This frame carries a robot hand's servos and wrist. Measured in mm from the middle of its base (x across, z up), four 10 square lugs, 11 high, enter at (±36, ±22) with M4 cross screws at z 6.5, and the wrist housing sits at z 124, with a 5.2 hole at x 44, a 5.2 x 6.2 slot at x -44, and M4 screws at (41.5, ±22.5) and (-41.5, -22.5). The wrist's servo and pulley hang from the housing down to z 114, within x -37 to 21 and y ±23.3. Four M6 screw heads, 10 across, stand 3 up into the floor at (±17.7, ±17.7). Sixteen servos, 34 x 20 x 23, lie back to back on hexagon spacers, 12 long and 4 across flats, at x ±39.5 and 8 above and below each shaft; shafts are at x ±32, z 38.5, 60, 81.5 and 103. Four spool bars are screwed on (M3) at x ±32, y ±43.9, z 15, and each pulls up with about 230 N for any time, and up to 800 N when its four servos stall. Covers of 98 x 106 outside, 2 thick, enclose it, with two 25 fans and the boards. A 2 kg load acts at z 237; indoors, 50 a year.

So many mounts in one piece, at 50 a year, call for a print; a mould would need slides on every side. PLA is stiff enough and cheap, but softens at about 60 °C: the temperature limit in each servo must be set to 55 °C before use. It prints standing on its floor.

The core is a spine 12 mm thick, the length of the spacers. They are pressed through hexagonal holes, so servo screws pull on brass and not on plastic threads. Windows behind the servos let air through, and grooves take their leads.

The load's moment is 19.6 N x 0.237 m = 4.6 N·m. Four corner pillars of 4.8 x 8.2 mm, 66 mm apart front to back, could bear it alone: 35 N each, about 0.9 MPa.

Each spool bar's foot bears under a lip of its post, so its pull does not hang on the M3 screw. At 800 N the lip's root, 9 x 5.9 mm, bears 15 MPa in shear, about half of what printed PLA stands. The post ends a rib that runs to the lug's socket. Two 5 mm pegs on top locate the housing. The sockets have 0.1 mm of play a side.

The model, in build123d:

```python
"""Tower."""

import math
from build123d import *

BASE_Z, SEAM_Z, WRIST_Z = 8, 132, 170
TOWER_H = SEAM_Z - BASE_Z
BEARING_W = 3
PRESS = 0.04
LEAD_IN = 0.3
TOWER_W, TOWER_R = 98, 18
TOWER_D = 106
CHIMNEY_X = (-12, 24.3)
HOUSING_SCREWS = [(41.5, -22.5), (41.5, 22.5), (-41.5, -22.5)]
PILOTS, PILOT_PEG_D, PILOT_PEG_L = [(-44, 0), (44, 0)], 5, 5  # two pegs of the tower locate the housing
BELT_CENTRES = 35.8
DRIVE_Y = 12
DRIVE_Z = WRIST_Z - math.sqrt(BELT_CENTRES ** 2 - DRIVE_Y ** 2)
BIG_L = 46.5
BIG_W = 28.5
SUPPORT_X = -33.6
SERVO_W = 20
SERVO_T = 23
SERVO_AXIS = 9.5
HORN_H = 3
SERVO_HOLES = [(7.5, 8), (7.5, -8), (-22.5, 8), (-22.5, -8)]
SERVO_X, SERVO_TOP_Z, SERVO_PITCH, SERVO_ROWS, SPINE_Y = 32, 111, 21.5, 4, 6
ROWS_Z = [SERVO_TOP_Z - k * SERVO_PITCH for k in range(SERVO_ROWS)]
DRUM_W = 2
SPOOL_FOOT = 3.5
RATCHET_T = 2.4
SPOOL_WEB = 1
RATCHET_Z = SPOOL_FOOT + DRUM_W
TOP_DRUM_Z = RATCHET_Z + RATCHET_T + SPOOL_WEB
SPOOL_BEARING_Z = TOP_DRUM_Z + DRUM_W + SPOOL_WEB
HORN_Y = SPINE_Y + SERVO_T + HORN_H
PEG_Y = HORN_Y + SPOOL_BEARING_Z
HOLDER_SCREW_Z = 23
HOLDER_FOOT_L = 12
COVER_T = 2
COVER_END_Y = 30
COVER_PLAY = 0.2
FLOOR_T, DECK_T, SPINE_X, SIDE_WALL_T, BAY_SPINE_X = 3, 4, 45, 3, 21
SHELF_T, SHELF_X, SHELF_Y, RAIL_Y, RAIL_H, RAIL_HOLE_D, RAIL_HOLE_PITCH, RAIL_WEB, RAIL_BLEND = 1.2, 25, 8.5, 10, 5, 1.8, 5, 5, 1.5
PILLAR_X, PILLAR_HEAD = 41.9, (36, 16, 122)  # four pillars behind the covers take the hand's moment; x, y, z from which a block ties each to the deck
MAGNET_D, MAGNET_T, MAGNET_BOSS = 6, 3, 9.5
MAGNET_X = 42
MAGNET_Y = 37
MAGNET_LOW_Z = 13.5
POST_W, POST_Y, POST_Z, POST_NUT_Y = 9, 32, 35, 36
POST_LIP, POST_LIP_PLAY = 3.2, 0.1  # the holder's foot bears under this lip, and not on its screw
SPACER_AF, SPINE_DROP = 4, 1.5  # a brass spacer through the spine takes the screws of a front and a back servo; the wall under the lowest
FAN_W = 25
FAN_T = 7
FAN_HOLES = 20
FAN_Z = 22.2
FAN_BOSS_W = 5.6
FAN_BOSS_L = 8
HUB_W, HUB_HOLE_D, HUB_Y, BOARD_T = 17, 3, 4.2, 1.6
HUBS = [(0, z + 1) for z in ROWS_Z]  # a connector board between the two servos of each row
HUB_RELIEF = 2.6
LEAD_GROOVE_Y, LEAD_GROOVE_DROP, LEAD_GROOVE_W = 3.8, 9.7, 5.2  # in the spine, behind the lower edge of each row
FEED_WINDOW = ((-8, 2), (27.5, 34.8))
BOARD_W, BOARD_D, BOARD_Y, BOARD_Z = 52, 42, 29, 15
BOARD_HOLES = [(x, 17.5) for x in (-23, 23)]
BOARD_CLIP, BOARD_CLIP_WALL, BOARD_CLIP_PLAY = (6, 3), 2, 0.15  # the inner corners lie in two slots, so that the board draws out under the servos
FLANGE_PCD = 50
LUGS = [(x, y) for x in (-36, 36) for y in (-22, 22)]
LUG_W = 10
LUG_H = 11
LUG_R = 1.5
LUG_PLAY = 0.1
LUG_WALL = 2.4
PLATE_SCREW_Z, PLATE_SINK_D = 14.5, 9
CLEAR = {2: 2.4, 2.5: 2.9, 3: 3.4, 4: 4.5, 6: 6.6}
HEAD = {2: 4.2, 3: 6.5, 4: 8, 6: 11}
NUT = {2: (4.1, 1.6), 3: (5.6, 2.4), 4: (7.1, 3.2)}  # pocket across flats, height
PILOT = 1.7  # for tapping screws of 2.2
ADD = Mode.ADD
CUT = Mode.SUBTRACT
FAR = 150
HERE = Location()
ACROSS = {"x": (Plane.YZ, Vector(1, 0, 0)), "y": (Plane.XZ, Vector(0, 1, 0)), "z": (Plane.XY, Vector(0, 0, 1))}


def polar(r, angle):
    return r * math.cos(math.radians(angle)), r * math.sin(math.radians(angle))


def point(place, *at):
    return (place * Pos(*at)).position


def way(place, *along):
    return (point(place, *along) - place.position).normalized()


def toward(at, direction):
    return Plane(Vector(at), z_dir=Vector(direction)).location


def both_sides(half):
    return [*half, *((-c[0], *c[1:]) for c in reversed(half))]


def outline(*corners):
    """A closed outline through corners (u, v) or (u, v, radius)."""
    if sum(a[0] * b[1] - a[1] * b[0] for a, b in zip(corners, corners[1:] + corners[:1])) < 0:
        corners = corners[::-1]
    with BuildSketch() as sketch:
        Polygon(*(c[:2] for c in corners), align=None)
        for u, v, *radius in corners:
            if radius:
                fillet(sketch.vertices().sort_by_distance((u, v, 0))[0], radius[0])
    return sketch.sketch


def disc(d, *centres):
    with BuildSketch() as sketch:
        with Locations(*(centres or [(0, 0)])):
            Circle(d / 2)
    return sketch.sketch


def patch(u, v, r=0):
    """A rectangle over the spans u and v, with corner radius r."""
    (u0, u1), (v0, v1) = sorted(u), sorted(v)
    with BuildSketch() as sketch:
        with Locations(((u0 + u1) / 2, (v0 + v1) / 2)):
            RectangleRounded(u1 - u0, v1 - v0, r) if r else Rectangle(u1 - u0, v1 - v0)
    return sketch.sketch


def span(size, middle=0):
    return middle - size / 2, middle + size / 2


def key(width, height, r, oversize=0):
    return patch(span(width + oversize), span(height + oversize), r + oversize / 2)


def hexagon(across_flats, *centres):
    with BuildSketch() as sketch:
        with Locations(*(centres or [(0, 0)])):
            RegularPolygon(across_flats / 2, 6, major_radius=False)
    return sketch.sketch


def slab(sketch, axis, ends, edge=0):
    """The sketch, laid across x (as y, z), y (as x, z) or z (as x, y), and extruded between the two ends; edge rounds both rims."""
    (plane, direction), (start, end) = ACROSS[axis], sorted(ends)
    with BuildPart() as part:
        extrude(sketch.moved(Pos(direction * start) * plane.location), end - start, dir=direction)
        if edge:
            rims = part.edges().group_by(Axis((0, 0, 0), direction))
            fillet(rims[0] + rims[-1], edge)
    return part.part


def pad(sketch, axis, ends, mode=ADD, at=HERE, edge=0):
    add(slab(sketch, axis, ends, edge).moved(at), mode=mode)


def block(x, y, z, mode=ADD, at=HERE):
    pad(patch(x, y), "z", z, mode, at)


def turned(profile, mode=ADD, at=HERE):
    """Revolves (radius, z) corners about z."""
    revolve(outline(*profile).moved(at * Plane.XZ.location), Axis(at.position, way(at, 0, 0, 1)), mode=mode)


UP = Pos(0, 0, -BASE_Z)  # takes heights above the flange to the tower's own
QUARTERS = [(side, face) for face in (-1, 1) for side in (-1, 1)]
INNER_X = TOWER_W / 2 - COVER_T - COVER_PLAY
SIDE_Y = COVER_END_Y - COVER_PLAY
FAN_X = TOWER_W / 2 - SIDE_WALL_T
FAN_SCREWS = [(y, FAN_Z - FAN_HOLES / 2) for y in span(FAN_HOLES)]
FLANGE_HOLES = [polar(FLANGE_PCD / 2, 45 + 90 * k) for k in range(4)]
BAY_Z = ROWS_Z[-1] - SERVO_W / 2
SPACERS = [(side * (SERVO_X + u), z + v) for side in (-1, 1) for z in ROWS_Z for u, v in SERVO_HOLES[:2]]
PLATE_SCREWS = [toward((math.copysign(TOWER_W / 2, x), y, PLATE_SCREW_Z), (x, 0, 0)) for x, y in LUGS]


def tower_plan(inset):
    return patch(span(TOWER_W - 2 * inset), span(TOWER_D - 2 * inset), TOWER_R - inset)


def nut_slot(across_flats, angle):
    """A nut's pocket with the slot that it slides in by, which opens toward the angle."""
    return (hexagon(across_flats) + patch((0, 1.2 * across_flats), span(across_flats))).moved(Rot(0, 0, angle))


deck, top = SEAM_Z - DECK_T, ROWS_Z[0] + SERVO_W / 2
levels = [ROWS_Z[0] + SERVO_PITCH * (0.5 - k) for k in range(SERVO_ROWS + 1)]
rails = [*levels[1:-1], BAY_Z + RAIL_H / 2]
# On each flank a web joins the rails, and blends into them
with BuildSketch() as web:
    add(patch(span(2 * SPINE_Y), (BAY_Z, deck)))
    for high, low in zip([top - 2, *(z - RAIL_H / 2 for z in rails)], (z + RAIL_H / 2 for z in rails)):
        add([patch((face * RAIL_WEB / 2, face * FAR), (low, high), RAIL_BLEND) for face in (-1, 1)], mode=CUT)
with BuildPart() as part:
    # Floor, side walls of the bay, spine and deck
    with BuildSketch() as floor:
        add(tower_plan(COVER_T + COVER_PLAY))
        add(patch(span(TOWER_W), span(2 * SIDE_Y)))
        for side, face in QUARTERS:
            add(patch((side * (MAGNET_X - MAGNET_BOSS / 2 - COVER_PLAY), side * FAR), (face * MAGNET_Y, face * FAR)), mode=CUT)
        add(disc(HEAD[6], *FLANGE_HOLES), mode=CUT)
    pad(floor.sketch, "z", (0, FLOOR_T))
    block(span(2 * BAY_SPINE_X), span(2 * SPINE_Y), (BASE_Z, BAY_Z), at=UP)
    block(span(2 * SPINE_X), span(2 * SPINE_Y), (BAY_Z - SPINE_DROP, deck), at=UP)
    block(span(TOWER_W), span(2 * SIDE_Y), (deck, SEAM_Z), at=UP)
    for side in (-1, 1):
        block((side * FAN_X, side * TOWER_W / 2), span(2 * SIDE_Y), (BASE_Z, BAY_Z), at=UP)
        tab = outline(*both_sides([(RAIL_Y + 5, SEAM_Z), (RAIL_Y + 5, deck), (RAIL_Y, deck, 4), (RAIL_Y, top - 2)]))
        pad(tab, "x", (side * (SERVO_X + SERVO_AXIS + 0.3), side * TOWER_W / 2), at=UP)
        for z in rails:
            block((side * (SERVO_X + SERVO_AXIS + 0.3), side * TOWER_W / 2), span(2 * RAIL_Y), span(RAIL_H, z), at=UP)
        pad(web.sketch, "x", (side * SPINE_X, side * TOWER_W / 2), at=UP)
        pad(disc(RAIL_HOLE_D, *((k * RAIL_HOLE_PITCH, z) for k in (-1, 0, 1) for z in levels[:-1])), "x", (side * SPINE_X, side * FAR), CUT, UP)
        # Shelves between the servos, and a window behind each
        for z in levels[1:-1]:
            block((side * SHELF_X, side * SPINE_X), span(2 * SHELF_Y), span(SHELF_T, z), at=UP)
        for z in ROWS_Z:
            pad(patch((side * (HUB_W / 2 + 3), side * (SERVO_X + 4)), span(SERVO_W - 4, z), 3), "y", span(FAR), CUT, UP)
        # The fan goes up through the floor, between its grille and two bosses
        with BuildSketch() as grille:
            Circle(FAN_W / 2 - 1)
            with GridLocations(4.6, 1, 4, 1):
                Rectangle(1.4, FAN_W, mode=CUT)
        pad(grille.sketch, "x", (side * FAN_X, side * FAR), CUT, UP * Pos(0, 0, FAN_Z))
        block((side * (FAN_X - FAN_T - 0.3), side * FAN_X), span(FAN_W + 0.6), (0, FLOOR_T), CUT)
        boss = (side * (FAN_X - FAN_T - FAN_BOSS_L), side * (FAN_X - FAN_T))
        for y, z in FAN_SCREWS:
            block(boss, span(FAN_BOSS_W, y), (BASE_Z, z + FAN_BOSS_W / 2), at=UP)
        pad(disc(PILOT, *FAN_SCREWS), "x", boss, CUT, UP)
        pad(disc(CLEAR[2], *FAN_SCREWS), "x", (side * FAN_X, side * FAR), CUT, UP)
    pad(hexagon(SPACER_AF - PRESS, *SPACERS), "y", span(2 * SPINE_Y), CUT, UP)
    for side, face in QUARTERS:
        # A pillar from floor to deck; at its foot, a cross wall with a magnet for the cover
        outside, head_x, head_y, head_z = side * (INNER_X - 0.1), *PILLAR_HEAD
        block((side * PILLAR_X, outside), (face * (SIDE_Y - 1), face * MAGNET_Y), (BASE_Z, head_z), at=UP)
        block((side * head_x, outside), (face * head_y, face * MAGNET_Y), (head_z, SEAM_Z), at=UP)
        block((side * SERVO_X, outside), (face * (SIDE_Y - 1), face * MAGNET_Y), (BASE_Z, POST_Z), at=UP)
        pad(disc(MAGNET_D + 0.1, (side * MAGNET_X, MAGNET_LOW_Z)), "y", (face * (MAGNET_Y - MAGNET_T), face * MAGNET_Y), CUT, UP)
        # The spool holder's post is the end of a rib that runs from the lug's block through that wall; its nut slides in from the middle
        post, lip = UP * Pos(side * SERVO_X, 0, HOLDER_SCREW_Z), HOLDER_SCREW_Z + HOLDER_FOOT_L / 2 + POST_LIP_PLAY
        heel = abs(LUGS[0][1]) - LUG_W / 2 - LUG_WALL
        rib = [(heel, BASE_Z), (PEG_Y, BASE_Z), (PEG_Y, lip), (PEG_Y + POST_LIP - LEAD_IN, lip), (PEG_Y + POST_LIP, lip + LEAD_IN), (PEG_Y + POST_LIP, POST_Z),
               (POST_Y, POST_Z), (heel, BASE_Z + LUG_H + LUG_WALL)]
        pad(outline(*((face * y, z) for y, z in rib)), "x", span(POST_W, side * SERVO_X), at=UP)
        pad(disc(CLEAR[3]), "y", (face * (POST_Y - 1), face * PEG_Y), CUT, post)
        pad(nut_slot(NUT[3][0], 90 + 90 * side), "y", (face * (POST_NUT_Y - 0.2), face * (POST_NUT_Y + NUT[3][1])), CUT, post)
    # Room for the wrist servo, its pulley and their air
    block((SUPPORT_X - BEARING_W - 1, CHIMNEY_X[1]), span(BIG_L + 2), (DRIVE_Z - BIG_W / 2 - 0.1, SEAM_Z), CUT, UP)
    # The housing's pilots, and slots that grip its nuts
    for x, y in PILOTS:
        r = PILOT_PEG_D / 2
        turned([(0, 0), (r, 0), (r, PILOT_PEG_L - 0.6), (r - 0.6, PILOT_PEG_L), (0, PILOT_PEG_L)], at=Pos(x, y, TOWER_H))
    for x, y in HOUSING_SCREWS:
        pad(nut_slot(NUT[4][0] - 0.1 - PRESS, 180 * (x > 0)), "z", (deck - NUT[4][1], deck), CUT, UP * Pos(x, y))
    pad(disc(CLEAR[4], *HOUSING_SCREWS), "z", (PILLAR_HEAD[2], SEAM_Z), CUT, UP)
    # Sockets for the arm plate's lugs, and the countersunk holes of their screws
    for (x, y), screw in zip(LUGS, PLATE_SCREWS):
        block((x - math.copysign(LUG_W / 2 + LUG_WALL, x), math.copysign(FAN_X, x)), span(LUG_W + 2 * LUG_WALL, y), (0, LUG_H + LUG_WALL))
        pad(key(LUG_W, LUG_W, LUG_R, 2 * LUG_PLAY), "z", (0, LUG_H + 0.3), CUT, Pos(x, y))
        r, sink, depth = CLEAR[4] / 2, PLATE_SINK_D / 2, TOWER_W / 2 - abs(x)
        turned([(0, 0), (sink, 0), (r, r - sink), (r, -depth), (0, -depth)], CUT, UP * screw)
    # Square pockets for the connector boards: a ledge all round, a peg in the middle, room for the solder tails
    with BuildSketch() as pockets:
        with Locations(*HUBS):
            Rectangle(HUB_W + 0.4, HUB_W + 0.4)
    with BuildSketch() as reliefs:
        with Locations(*HUBS):
            Rectangle(HUB_W - 1.6, HUB_W - 1.6)
            Circle(HUB_HOLE_D / 2 + 0.8, mode=CUT)
    for face in (-1, 1):
        pad(pockets.sketch, "y", (face * HUB_Y, face * SPINE_Y), CUT, UP)
        pad(reliefs.sketch, "y", (face * (HUB_Y - HUB_RELIEF), face * HUB_Y), CUT, UP)
        pad(disc(HUB_HOLE_D + PRESS, *HUBS), "y", (face * HUB_Y, face * SPINE_Y), at=UP)
        # Grooves, in which the servos' leads run to the middle
        for z in ROWS_Z:
            block(span(2 * SHELF_X), (face * LEAD_GROOVE_Y, face * SPINE_Y), span(LEAD_GROOVE_W, z - LEAD_GROOVE_DROP), CUT, UP)
    pad(patch(*FEED_WINDOW, 1), "y", span(2 * SPINE_Y), CUT, UP)
    # The controller slides into two slotted posts, and is screwed down at its outer corners
    (wide, deep), corner_x, corner_y = BOARD_CLIP, BOARD_W / 2 + BOARD_CLIP_PLAY, BOARD_Y - BOARD_D / 2 - BOARD_CLIP_PLAY
    roof = BOARD_Z + BOARD_T + BOARD_CLIP_PLAY
    for side in (-1, 1):
        block((side * (corner_x - wide), side * (corner_x + BOARD_CLIP_WALL)), (SPINE_Y - 1, corner_y + deep), (BASE_Z, roof + BOARD_CLIP_WALL), at=UP)
    slot = [(corner_y, BOARD_Z), (corner_y + deep, BOARD_Z), (corner_y + deep, roof + 0.5), (corner_y + deep - 1, roof), (corner_y, roof)]
    pad(outline(*slot), "x", span(2 * corner_x), CUT, UP)
    bosses = [(x, BOARD_Y + y) for x, y in BOARD_HOLES]
    pad(disc(5.5, *bosses), "z", (BASE_Z, BOARD_Z), at=UP)
    pad(disc(PILOT, *bosses), "z", (BASE_Z + 1, BOARD_Z), CUT, UP)

result = part.part
```
